Two of these hold a cylindrical hull down on the frames of an underwater vehicle; 80 are needed a year. From the hull's axis, the hull is 114.3 mm across, and a 5 mm rubber strip over its top is to be squeezed to 4 mm. Collars of 119 mm diameter stand either side of an 11 mm gap. The deck's top lies 36 mm below the axis, and the frame's horns, 58 mm to each side, end 26 mm below it. M5 x 80 screws at ±72 mm reach 10 mm dowels centred 33 mm below the deck's top. A shell rests 73 mm above the axis and is fixed by M4 screws at ±41 mm. The tether can lift the hull with 650 N at one of them, and at the same time pull it sideways against a horn with 1130 N, in sea water.

The lift is 650 N. The side pull bears on the top of a horn, where the hull's round seat ends 26 mm below the axis and 51 mm beside it. Friction aside, that wedges the hull up with another 1130 x 26 / 51 = 576 N. The arch then holds 1226 N, so each leg carries about 613 N. I wrap the hull's upper half so that the part works largely as a strap. PA12 printed lying flat gives the curve, the deep screw wells and the flat top in one piece, without tooling.

The inside radius is 57.15 + 4 = 61.15 mm, which sets the rubber's squeeze and clears the collars. The arch is 14 mm wide, but the legs' inner edges narrow to 10 mm to pass between the collars. The crown is about 12 mm thick.

The screw heads sit in 10.5 mm wells, 39 mm above the deck. With a washer, an 80 mm screw then reaches 40 mm below the deck's top, right through the dowel. Beside a well the leg keeps about 177 mm², so the mean stress is 3.5 MPa. Bending adds to this and is to be tested. Two 5 mm holes in the top take M4 inserts for the shell.

CAD program (build123d, mm):

```python
"""Hull arch. The hull's axis is the program's z axis, and y points up on the vehicle."""

from build123d import *

CLEAR = {3: 3.4, 4: 4.5, 5: 5.5}
INSERT_LENGTH = {3: 5, 4: 8}
DECK_Z = 202
DECK_T = 8
DECK_TOP = DECK_Z + DECK_T
FRAME_T = 10
FRAME_Y = (-56, 115)
ARCH_W, ARCH_OUT, ARCH_FOOT, ARCH_BOLT_X, ARCH_WELL_D = 14, 80, 39, 72, 10.5
LINER_T = 5
LINER_SQUEEZE = 1
HULL_COLLAR_D = 119
HORN_X = 58
HORN_PLAY = 0.2
FLOAT_Z = 323
FLOOR_T = 4
COVER_SCREWS = [(x, y) for y in (*FRAME_Y, -FRAME_Y[0], -FRAME_Y[1]) for x in (-41, 41)]
HULL_Z = 246
HULL_D = 114.3


def at(origin, z_dir, x_dir=None):
    return Plane(origin, x_dir=x_dir, z_dir=z_dir).location


def flipped(points):
    return [(-x, *rest) for x, *rest in reversed(points)]


def outline(points, plane=Plane.XY):
    """A polygon; a third number rounds its corner."""
    with BuildSketch(plane) as sketch:
        Polygon(*[p[:2] for p in points], align=None)
        for x, y, radius in (p for p in points if len(p) > 2):
            fillet(sketch.vertices().sort_by_distance((x, y, 0))[0], radius)
    return sketch.sketch


def bore(d, depth):
    Cylinder(d / 2, depth, align=(Align.CENTER, Align.CENTER, Align.MAX), mode=Mode.SUBTRACT)


def block(x, y, z, mode=Mode.ADD):
    with Locations((min(x), min(y), min(z))):
        Box(abs(x[1] - x[0]), abs(y[1] - y[0]), abs(z[1] - z[0]), align=Align.MIN, mode=mode)


inside, foot, top = HULL_D / 2 + LINER_T - LINER_SQUEEZE, DECK_TOP - HULL_Z, FLOAT_Z - FLOOR_T - HULL_Z
port = [(49, top, 2), (ARCH_OUT, 22, 30), (ARCH_OUT, foot)]
with BuildPart() as arch:
    extrude(outline(port + flipped(port)), ARCH_W / 2, both=True)
    with BuildSketch():
        Circle(inside)
        Rectangle(2 * (HORN_X + HORN_PLAY), 50, align=(Align.CENTER, Align.MAX))
    extrude(amount=ARCH_W, both=True, mode=Mode.SUBTRACT)
    for side in (-1, 1):
        block((-HULL_COLLAR_D / 2 - 1, HULL_COLLAR_D / 2 + 1), (foot, 0), (side * FRAME_T / 2, side * ARCH_W), Mode.SUBTRACT)  # the legs pass between the hull's collars
        with Locations(at((side * ARCH_BOLT_X, foot + ARCH_FOOT, 0), (0, 1, 0))):
            bore(CLEAR[5], ARCH_FOOT)
        with Locations(at((side * ARCH_BOLT_X, top, 0), (0, 1, 0))):
            bore(ARCH_WELL_D, top - foot - ARCH_FOOT)
        with Locations(at((side * COVER_SCREWS[1][0], top, 0), (0, 1, 0))):
            bore(5, INSERT_LENGTH[4] + 3)

result = arch.part
```
